The rear plate of a panel meter carries the movement, dial and terminals, and closes the cover. Datum: needle's axis, plate's front face z = 0, y up, z toward the reader.

- Cover: rebate 76.6 x 56.6 mm centred at y = 18.5, seating at z = 0. Openings in its sides, 6.6 wide, at y = 5 and 36, have rear edges at z = -1.7. Notches 7 wide at y = 15. It must pry off.
- Movement: 15 mm across as far as z = -10 and under 13 mm behind that, reaching z = -18.5, with a 0.7 mm lead beside it. Two 2.2 mm tapping screws at x = ±12 enter 5.3 mm.
- Dial pegs: 1.5 mm at (±32, 43); their distance scatters 0.28 mm either way.
- Four terminals, 4.2 x 0.8 mm, at (±20, 0) and (±14, -4.5), each pulled rearward with 20 N.
- Needle at z = 1.8 to 2, sweeping ±40 degrees; stop it 3 degrees beyond.
- Indoors, dusty. 50,000 a year.

One ABS moulding can do all of this, because every feature except the side barbs lies along the draw. The parting line follows the barbs' crests, so no slide is needed.

The plate is 76.3 x 56.3 x 1.8 mm, 0.15 clear all round. Four barbs, 0.6 high, overlap the cover by 0.45 a side. Their backs slope 35 degrees from square, to hold a pulled terminal and still let go when pried. Two lugs stand in the cover's notches and give a screwdriver something to bear on.

The well is 15.7 mm across at its mouth, clears the movement by at least 0.25 after draft, and is 19.5 deep, with a duct for the lead. Screw pilots are 1.7 mm and 6 deep. The plate thickens to 2.8 mm round the terminal slots.

One peg has a 1.6 mm round hole, the other a 1.6 x 2.4 slot that absorbs the scatter. Two posts, 1.4 mm thick and 2.6 high, stop the needle 10.5 mm from its axis.

The model, in CadQuery:

```python
"""Base. Origin on the pivot's axis."""

from math import asin, cos, degrees, radians, sin, tan
import cadquery as cq

DRAFT, SEAT_DRAFT = 1, 0.5
CASE_W = 79
CASE_H = 59
SKIRT = 1.2
FIT = 0.15
PIVOT_UP = 11
CASE_Y = CASE_H / 2 - PIVOT_UP
BASE_W, BASE_H, BASE_T = CASE_W - 2 * (SKIRT + FIT), CASE_H - 2 * (SKIRT + FIT), 1.8
BARB_W, BARB_OUT, BARB_LAND, BARBS_UP = 6, 0.6, 0.15, (16, 47)
BARB_ANGLE = 35  # the barbs' backs, from square: they hold a pull on the terminals, and let go when pried
PRY_W = 6
PRY_UP = 26
WELL_D, WELL_DEPTH, WELL_WALL = 15.7, 19.5, 1.4
DUCT_W, DUCT_R, DUCT_ANGLE = 2.4, 8.6, 63  # way for the rear lead
BOSS_D, PILOT_D, PILOT_DEPTH = 4.8, 1.7, 6
STOP_D, STOP_R, STOP_H, OVERTRAVEL = 1.4, 10.5, 2.6, 3
PEG_HOLE = 1.6
PEGS = [(-32, 43), (32, 43)]
PEG_SLOT = 2.4  # the left peg stands in a hole, the right in a slot that takes up the scatter of their distance
SWEEP = 80
MAGNET_Z = -5
EAR_X = 12
FORMER_L = 9.6
WINDING_T = 0.3
PAD_T = 0.2
FOOT_T = 0.5
NECK_L = 1
PAD_Z = MAGNET_Z + FORMER_L / 2 + WINDING_T
FOOT_Z = PAD_Z + PAD_T
POINTER_Z = FOOT_Z + FOOT_T + NECK_L
POINTER_L = 36
BLADE_ROOT = 0.7
BLADE_TIP = 0.4
TERMINAL_T = 0.8
GRIP_W = 4.2
SLOT_PLAY = 0.1
SIGNAL_X, LAMP_X, LAMP_LOW = 20, 14, -4.5
BLOCK_W, BLOCK_H, BLOCK_T = 50, 9, 2.8  # the base is thicker round the terminals
TERMINALS = [(SIGNAL_X, 0), (-SIGNAL_X, 0), (LAMP_X, LAMP_LOW), (-LAMP_X, LAMP_LOW)]  # signal plus and minus, lamp


def polar(radius, angle):
    """A point at an angle clockwise from twelve o'clock."""
    return radius * sin(radians(angle)), radius * cos(radians(angle))


def lean(depth, draft=DRAFT):
    return depth * tan(radians(draft))


BARB_CREST = lean(BARB_OUT, BARB_ANGLE) - BASE_T


def well_plan(start, wall=0):
    """The outline of the well and its duct at the height start, ready to extrude."""
    width = DUCT_W + 2 * wall
    duct = (
        cq.Workplane("XY", origin=(*polar(DUCT_R / 2, DUCT_ANGLE), start))
        .slot2D(DUCT_R + width, width, 90 - DUCT_ANGLE)
        .extrude(-1)
    )
    return (
        cq.Workplane("XY", origin=(0, 0, start))
        .circle(WELL_D / 2 + wall)
        .extrude(-1)
        .union(duct)
        .faces(">Z")
        .wires()
        .toPending()
    )


blade = BLADE_ROOT + (BLADE_TIP - BLADE_ROOT) * STOP_R / POINTER_L
stop_angle = SWEEP / 2 + OVERTRAVEL + degrees(asin((STOP_D / 2 - lean(POINTER_Z) + blade / 2) / STOP_R))

base = (
    cq.Workplane("XY")
    .moveTo(0, CASE_Y)
    .rect(BASE_W, BASE_H)
    .extrude(-BASE_T)
    .edges("|Z")
    .fillet(0.8)
    .moveTo(0, PRY_UP - PIVOT_UP)
    .rect(CASE_W, PRY_W)
    .extrude(-BASE_T)
    .pushPoints(PEGS[:1])
    .circle(PEG_HOLE / 2)
    .cutBlind(-BASE_T)
    .pushPoints(PEGS[1:])
    .slot2D(PEG_SLOT, PEG_HOLE)
    .cutBlind(-BASE_T)
)

# Barbs
edge, crest = BASE_W / 2, BARB_CREST
for up in BARBS_UP:
    barb = (
        cq.Workplane("XZ", origin=(0, up - PIVOT_UP, 0))
        .polyline([(edge, -BASE_T), (edge + BARB_OUT, crest), (edge + BARB_OUT, crest + BARB_LAND), (edge, 0)])
        .close()
        .extrude(BARB_W / 2, both=True)
    )
    base = base.union(barb).union(barb.mirror("YZ"))

# Terminal block, well with its duct, and the screw bosses beside it
block = (
    cq.Workplane("XY", origin=(0, LAMP_LOW / 2, -BASE_T))
    .placeSketch(cq.Sketch().rect(BLOCK_W, BLOCK_H).vertices().fillet(2))
    .extrude(BASE_T - BLOCK_T, taper=DRAFT)
)
well = well_plan(-BASE_T, WELL_WALL).extrude(BASE_T - WELL_DEPTH - WELL_WALL, taper=SEAT_DRAFT, combine=False)
bosses = (
    cq.Workplane("XY", origin=(0, 0, -BASE_T))
    .slot2D(2 * EAR_X + BOSS_D, BOSS_D)
    .extrude(BASE_T - PILOT_DEPTH - WELL_WALL, taper=DRAFT)
)
base = (
    base.union(block)
    .union(well)
    .union(bosses)
    .cut(well_plan(0).extrude(-WELL_DEPTH, taper=SEAT_DRAFT, combine=False))
)
base = base.edges().filter(lambda e: abs(e.Center().z + WELL_DEPTH) < 0.01).fillet(0.5)
base = base.faces("<Z").edges().fillet(1.2)
base = base.pushPoints([(-EAR_X, 0), (EAR_X, 0)]).hole(PILOT_D, PILOT_DEPTH)

# Pointer stops
base = (
    base.pushPoints([polar(STOP_R, stop_angle), polar(STOP_R, -stop_angle)])
    .circle(STOP_D / 2)
    .extrude(STOP_H, taper=DRAFT)
)

# Terminal slots
base = base.pushPoints(TERMINALS).rect(GRIP_W + SLOT_PLAY, TERMINAL_T + SLOT_PLAY).cutBlind(-BLOCK_T)

result = base
```
